When a powered leg brace reaches the end of its knee extension, a steel pin 5 mm across, 24.5 mm from the knee axis, runs up to a flat steel face, and something soft must take the knock first. Measured from the pin's centre, the face comes to 3.8 mm before a metal stop takes the full 690 N; the pin travels in a closed slot 9.4 mm wide and 4.5 mm deep, and leaves it through a slit 5.4 mm wide. The soft part must travel with the pin, stay in the slot and survive thousands of gentle contacts; 20 are needed a year.

The buffer only has to cushion the last of the travel, because metal takes the load after that. A plain ring round the pin does this and works whichever way it turns.

I turn it from 10 mm polyurethane rod, drill it and part it off, because tube is not stocked at 9 mm outside and 4.8 mm inside. Polyurethane resists abrasion and recovers after being squeezed. There is nothing to mould.

- Outside 9 mm: stretched over the pin, the ring grows to about 9.1 mm. Its radius is then 4.55 mm and the face stops at 3.8 mm, so the ring is squeezed 0.75 mm, a little over a third of its wall, which the stretch thins to 2.05 mm. At 24.5 mm from the axis that is the last 1.8 deg. It also leaves 0.15 mm to each side of the slot.
- Bore 4.8 mm: it stretches over the 5 mm pin and grips it.
- Length 4 mm: the 4.5 mm slot keeps 0.5 mm of play, so the ring does not drag on both walls.

At 9 mm across it cannot escape through the 5.4 mm slit.

The part in build123d (millimetres):

```python
"""Stop buffer."""

from build123d import *

BUFFER_D = 9
BUFFER_BORE = 4.8
BUFFER_L = 4


def turned(*profile):
    """A body of revolution about Z from (diameter, z)."""
    with BuildPart() as body:
        with BuildSketch(Plane.XZ):
            with BuildLine():
                Polyline(*[(d / 2, z) for d, z in profile], close=True)
            make_face()
        revolve(axis=Axis.Z)
    return body.part


def ring(outer, bore, length, edge=0.0):
    if not edge:
        return turned((bore, 0), (outer, 0), (outer, length), (bore, length))
    return turned((bore, 0), (outer - 2 * edge, 0), (outer, edge), (outer, length - edge), (outer - 2 * edge, length), (bore, length))


result = ring(BUFFER_D, BUFFER_BORE, BUFFER_L)
```
